Battery drawer slides on a cart need their two rails parallel, within a working space of 19 to 19.8 mm a side. The welded and painted frame can't promise that. A packing piece goes behind the rail at each of its four screws, on both sides: eight per cart, 320 a year, not counting spare thicknesses.

Measure from the screw's axis. The screw is M5 and passes through rail, packing and a flat steel bar in turn. The rail is 76 high, centred on the screw; the bar's top edge is 39.7 above it. Screws are 175 apart. The nominal gap is 3 mm and may need anything from 1 to 5.

The fitter puts the packing in from above with the screw slackened, and it must not fall out before he tightens. The drawer and its batteries weigh 120 kg in all. The place is dusty and rarely cleaned.

Entry from above with the screw in place calls for a slot that opens downward. The shim drops over the M5 screw until the slot's closed end rests on it, and it hangs there while the fitter checks the space.

It is 40 × 70 with 3 mm corners. The 70 mm height backs nearly the whole 76 mm rail, so the rail can't rock on a small washer, yet the top stays 4.7 below the bar's edge. The slot is 5.5 wide and ends round on the screw's axis, at the shim's middle.

I laser-cut it from galvanised sheet, which needs no paint and so keeps its thickness. The standard piece is 3 mm; the same outline in sheet of 1, 1.5, 2 and 2.5 mm, singly or two together, gives the fitter every half millimetre from 1 to 5 at each screw. Whole millimetres won't do: they can leave the rail 0.5 off either way, a spread of 1 mm, and the working space allows only 0.8.

The part in OpenSCAD (millimetres):

```openscad
// Slide shim. Drops in from above, behind the fixed rail, and hangs on the slackened screw.
// Drawn lying flat: y points up, and the origin is on the screw's axis.

$fn = 96;

SLIDE_SHIM = [40, 70];
SLIDE_SHIM_T = 3;  // picked from 1 to 5 at each screw, so that the rails stand parallel, with a working space of 19 to 19.8 a side, in the welded and painted frame
SLIDE_SHIM_R = 3;  // corner radius
CLEARANCE = 5.5;  // M5

module rounded_rectangle(size, r) {
    offset(r = r) offset(delta = -r) square(size, center = true);
}

module screw_slot() {
    hull() {
        circle(d = CLEARANCE);
        translate([0, -SLIDE_SHIM[1]]) circle(d = CLEARANCE);
    }
}

module shim() {
    linear_extrude(height = SLIDE_SHIM_T)
        difference() {
            rounded_rectangle(SLIDE_SHIM, SLIDE_SHIM_R);
            screw_slot();
        }
}

shim();
```
